A digital height gauge has a slider that is wound up and down its column by hand. This wheel turns the feed shaft.

- One turn moves the slider 31.4 mm. The user must cross 300 mm in 10 s, yet settle on a 0.01 mm step.
- Turning takes about 0.16 N·m (estimate); allow at most 8 N at the fingers.
- It sits on a steel collar's knurled end, 12 mm in diameter and 6.1 mm long, in front of a 15 mm shoulder. A 10 mm washer and an 8 mm dome nut close the collar's front end and need a socket spanner.
- It carries a crank pin with a knurled spigot, 4.06 mm in diameter and 10 mm long, pressed in from the front.
- The crank may be pushed with 60 N against a stop.
- The slider's nearest face lies 5.5 mm behind the shoulder's front. Nothing may sweep outside a 42 mm radius, where a data plug passes.
- Light oil and chips; 4,000 a year.

Fast winding asks for a crank, and fine setting for a large rim. At 70 mm diameter, one 0.01 mm step is 0.07 mm of rim movement. The crank hole sits at 33.5 mm radius, so turning takes 160/33.5 = 4.8 N. Its boss reaches 39 mm from the axis, inside the 42 mm limit.

The wheel is ABS, injection moulded straight onto the collar, so the knurl carries the torque without a separate joint. Sixty newtons at the crank make 2.0 N·m, or 2,010/6/(π × 12 × 6.1) = 1.5 MPa of shear round the knurl.

A solid 11.5 mm block would sink and cool slowly. Rim and web are therefore hollowed from behind to 2.6 mm walls, 3.0 mm round the dish, and the outside tapers from 70 to 69 mm for release. Only the crank boss stays solid, about 10 mm across, because the pin levers on it. Its 4 mm hole is 0.06 mm under the spigot. The dish in front, 39 mm across at its floor, leaves room for the spanner.

CAD program (build123d, mm):

```python
"""Handwheel. Z points forward along the shaft, from the rim's rear edge, 1 mm behind the shoulder's front.
HUB_X and WHEEL_X count along the shaft from the column's middle."""

from build123d import *

INSERT_D = 12
HUB_X = (40.5, 46.6)
WHEEL_X, WHEEL_D, WHEEL_T, DISH_D, WHEEL_WALL = 39.5, 70, 11.5, 42, 2.6
CRANK_R = 33.5
CRANK_BOSS = 11
SPIGOT_HOLE = 4
CUT = Mode.SUBTRACT


def size(span):
    return span[1] - span[0]


def rounds(places, d, span, taper=0, mode=Mode.ADD, plane=Plane.XY):
    """Feature: bosses or holes, extruded over a span along the plane's normal."""
    with BuildSketch(plane.offset(span[0])) as sketch:
        with Locations(*places):
            Circle(d / 2)
    extrude(sketch.sketch, amount=size(span), taper=taper, mode=mode)


def turned(profile, mode=Mode.ADD):
    """Feature: a closed profile of (diameter, z), revolved about Z."""
    with BuildSketch(Plane.XZ) as sketch:
        Polygon(*[(d / 2, z) for d, z in profile], align=None)
    return revolve(sketch.sketch, Axis.Z, mode=mode)


def wheel_room():
    """The hollow behind rim and dish."""
    floor, roof, wall = HUB_X[0] - WHEEL_X, WHEEL_T - WHEEL_WALL, 2 * WHEEL_WALL
    with BuildPart() as room:
        turned([(0, 0), (WHEEL_D - wall, 0), (WHEEL_D - wall - 1, roof), (DISH_D + wall, roof), (DISH_D + wall - 3, floor), (0, floor)])
        rounds([(0, CRANK_R)], CRANK_BOSS - 1, (WHEEL_T, 0), 1.5, CUT)
    return room.part


bore = SPIGOT_HOLE
taper = 0

floor, hub, hub_d = HUB_X[0] - WHEEL_X + WHEEL_WALL, HUB_X[1] - WHEEL_X, INSERT_D + 2 * WHEEL_WALL
with BuildPart() as wheel:
    turned([(0, 0), (WHEEL_D, 0), (WHEEL_D - 1, WHEEL_T), (DISH_D, WHEEL_T), (DISH_D - 3, floor), (hub_d + 0.5, floor), (hub_d, hub), (0, hub)])
    rounds([(0, CRANK_R)], CRANK_BOSS, (0, WHEEL_T), 2)
    fillet(wheel.edges().group_by(Axis.Z)[-1], 1)
    add(wheel_room(), mode=CUT)
    rounds([(0, 0)], INSERT_D, (0, hub), mode=CUT)
    rounds([(0, CRANK_R)], bore, (WHEEL_T, 0), taper, CUT)

result = wheel.part
```
